Visible silver cover where a robot's right upright meets its base, continued as a band round the rear corner. Indoors, kicked and wiped; 2,000 a year.

Heights z from the floor, x to the right as seen from the robot's front, y rearward, from the base's centre:
- Upright: 96 mm deep, leans back 7 degrees, outer face at x 227, stepping out to x 242 between z 368 and 399. The next cover starts at z 407.
- Inside it, a tube with walls at x 203.5 and 223.5, 2 mm thick. At (y 8, z 305) its outer wall has an 8 mm hole; a 3 mm screw for plastics comes level through the inner wall.
- Base shell: side at x 230 at z 231, widening 7 mm per 100 mm downward; rear arc about 634 mm; corner radius 68 mm at z 231.
- Recess in the shell, 2.6 mm deep, from z 144 to 231, ending at x 80 on the rear. Its front edge slants from y -51 at z 218 to y -2 at z 144. These are the band's edges; below, in front and at the end the recess lies at least 0.4 mm outside them.
- M3 insert 2.6 mm under the surface at (93.7, 235.2, 215), square to it.

Upright and band are one moulding, so no seam shows where they meet. PC-ABS is tougher than plain ABS, which suits a part at kicking height, and it takes the silver paint. The wall is 2.5 mm and lies flush in the 2.6 mm recess.

The upright's face and the base's sloping side meet at z 274. Below that the cover follows the base, above it the upright.

The mould opens sideways. On the rear arc the band turns ever closer to that direction. At its end, x 80, the surface still leans 7 degrees to it, so the part releases.

One boss reaches through the tube's outer wall to the inner one. The screw pulls it against metal and doesn't bend the cover. The band's far end would spring away, so an M3 screw holds it too. That 3.8 mm hole points rearward, across the mould's opening, and is drilled afterwards; this saves a slide.

CAD program (CadQuery, mm):

```python
"""Right foot cover."""

import math
import cadquery as cq

BASE_W, BASE_D, BASE_BOW_R, BASE_CORNER_R = 494, 516, 650, 85
SLOT_Z = 131
RIM_Z = 231
SEAM_INSET, RIM_INSET = 10, 17
SHELL_SLOPE = (RIM_INSET - SEAM_INSET) / (RIM_Z - SLOT_Z)
BAND_Z, BAND_KNEE_Z, BAND_TOE_Y = 144, 218, -2  # the silver band that runs rearward from each upright
BAND_END_X = 80
BAND_SCREW_Z = 215
BAND_SCREW_TURN = 8.5
WELL_HOLE = 3.8
DRAFT, SEAM = 1, 0.2  # usual draft in degrees; how far this cover stops short of its upper seam
FRAME_Z, FRAME_LEAN = 240, 7
COVER_WALL = 2.5
UPRIGHT_T = 27
UPRIGHT_D = 96
FOOT_X = 227
WIDE_X = 242
KINKS, KINK_R = (129, 160), 22
FOOT_SEAM = 168
FOOT_COVER_SCREW = (0, 66)  # y and z in the frame, up the leaning upright from z 240, as are the kinks and the seam
BOSS_D = 7  # for thread-forming screws
CORE_W = 20
CORE_WALL = 2
CORE_START = -42
BOW_Y = BASE_BOW_R - BASE_D / 2
LEAN = math.tan(math.radians(FRAME_LEAN))
CORE_GAP = (UPRIGHT_T - CORE_W) / 2
FLARE_Z = RIM_Z + (BASE_W / 2 - RIM_INSET - FOOT_X) / SHELL_SLOPE  # where the upright runs into the slope of the base's side


def outline(corners):
    """A closed outline through corners (x, y) or (x, y, radius)."""
    points = [c[:2] for c in corners]
    shape = cq.Sketch().polygon([*points, points[0]])
    for x, y, radius in (c for c in corners if len(c) == 3):
        shape = shape.reset().vertices(cq.selectors.NearestToPointSelector((x, y, 0))).fillet(radius)
    return shape.reset()


def frame_y(z, across=0):
    """Where the leaning frame's middle plane, or one beside it, passes a height."""
    return (z - FRAME_Z) * LEAN + across / math.cos(math.radians(FRAME_LEAN))


def in_frame(body):
    """Lean a body with the frame and lift it into place."""
    return body.rotate((0, 0, 0), (1, 0, 0), -FRAME_LEAN).translate((0, 0, FRAME_Z))


def wall_section(radius):
    """The upper shell's sloping wall in section, where the base's plan lies radius from the z axis."""
    low = radius - SEAM_INSET
    high = low - (FLARE_Z - SLOT_Z) * SHELL_SLOPE
    return (
        cq.Workplane("XZ")
        .polyline([(low, SLOT_Z), (high, FLARE_Z), (high - COVER_WALL, FLARE_Z), (low - COVER_WALL, SLOT_Z)])
        .close()
    )


def shell_wall():
    """The upper shell's wall along the right side, round the corner and along the bowed rear."""
    corner_x = BASE_W / 2 - BASE_CORNER_R
    corner_y = math.sqrt((BASE_BOW_R - BASE_CORNER_R) ** 2 - corner_x**2) - BOW_Y
    turn = math.degrees(math.atan2(corner_y + BOW_Y, corner_x))
    straight = wall_section(BASE_W / 2).extrude(corner_y + UPRIGHT_D).translate((0, corner_y, 0))
    corner = wall_section(BASE_CORNER_R).revolve(turn, (0, 0), (0, 1)).translate((corner_x, corner_y, 0))
    bow = (
        wall_section(BASE_BOW_R)
        .revolve(90 - turn, (0, 0), (0, 1))
        .rotate((0, 0, 0), (0, 0, 1), turn)
        .translate((0, -BOW_Y, 0))
    )
    return straight.union(corner).union(bow)


def upright_line(depth):
    """The right upright's outer edge from the foot to the seam, or a line depth inside it."""
    rise = depth * math.tan(math.atan2(WIDE_X - FOOT_X, KINKS[1] - KINKS[0]) / 2)
    return [
        (FOOT_X - depth, 2 * CORE_START),
        (FOOT_X - depth, KINKS[0] + rise, KINK_R),
        (WIDE_X - depth, KINKS[1] + rise, KINK_R),
        (WIDE_X - depth, FOOT_SEAM - SEAM),
    ]


def cover_boss(at):
    """A boss that reaches from a silver cover through the core to its far wall."""
    y, z = at
    length = UPRIGHT_T - CORE_GAP - CORE_WALL
    root = COVER_WALL / 2
    slope = math.tan(math.radians(DRAFT / 2))
    tip_r = (BOSS_D - 1) / 2 + slope
    return (
        cq.Workplane("XZ", origin=(FOOT_X, y, z))
        .polyline([
            (-root, 0),
            (-root, tip_r + (length - root) * slope),
            (-length, tip_r),
            (-length, 2.2 / 2 + (length - COVER_WALL) * slope),
            (-COVER_WALL, 2.2 / 2),
            (-COVER_WALL, 0),
        ])
        .close()
        .revolve(360, (0, 0), (1, 0))
    )


front, rear = -UPRIGHT_D / 2, UPRIGHT_D / 2
side_view = [(frame_y(FLARE_Z, front), FLARE_Z), (frame_y(BAND_KNEE_Z, front), BAND_KNEE_Z, 20), (BAND_TOE_Y, BAND_Z, 20), (BASE_D / 2, BAND_Z),
             (BASE_D / 2, RIM_Z), (frame_y(RIM_Z, rear), RIM_Z, 14), (frame_y(FLARE_Z, rear), FLARE_Z)]

upright = in_frame(
    cq.Workplane("XZ", origin=(0, rear, 0))
    .placeSketch(outline(upright_line(0) + upright_line(COVER_WALL)[::-1]))
    .extrude(UPRIGHT_D)
).cut(cq.Workplane("XY").box(2 * BASE_W, BASE_D, FLARE_Z, centered=(True, True, False)))

band = shell_wall().intersect(
    cq.Workplane("YZ", origin=(BAND_END_X, 0, 0))
    .placeSketch(outline(side_view))
    .extrude(BASE_W / 2 - BAND_END_X)
)

# where a screw holds the rear end of the silver band
screw_radius = BASE_BOW_R - SEAM_INSET - (BAND_SCREW_Z - SLOT_Z) * SHELL_SLOPE
screw_hole = (
    cq.Workplane(cq.Plane(origin=(0, screw_radius, BAND_SCREW_Z), xDir=(-1, 0, 0), normal=(0, 1, SHELL_SLOPE)))
    .circle(WELL_HOLE / 2)
    .extrude(2 * COVER_WALL, both=True)
    .rotate((0, 0, 0), (0, 0, 1), -BAND_SCREW_TURN)
    .translate((0, -BOW_Y, 0))
)

result = upright.union(band).union(in_frame(cover_boss(FOOT_COVER_SCREW))).cut(screw_hole)
```
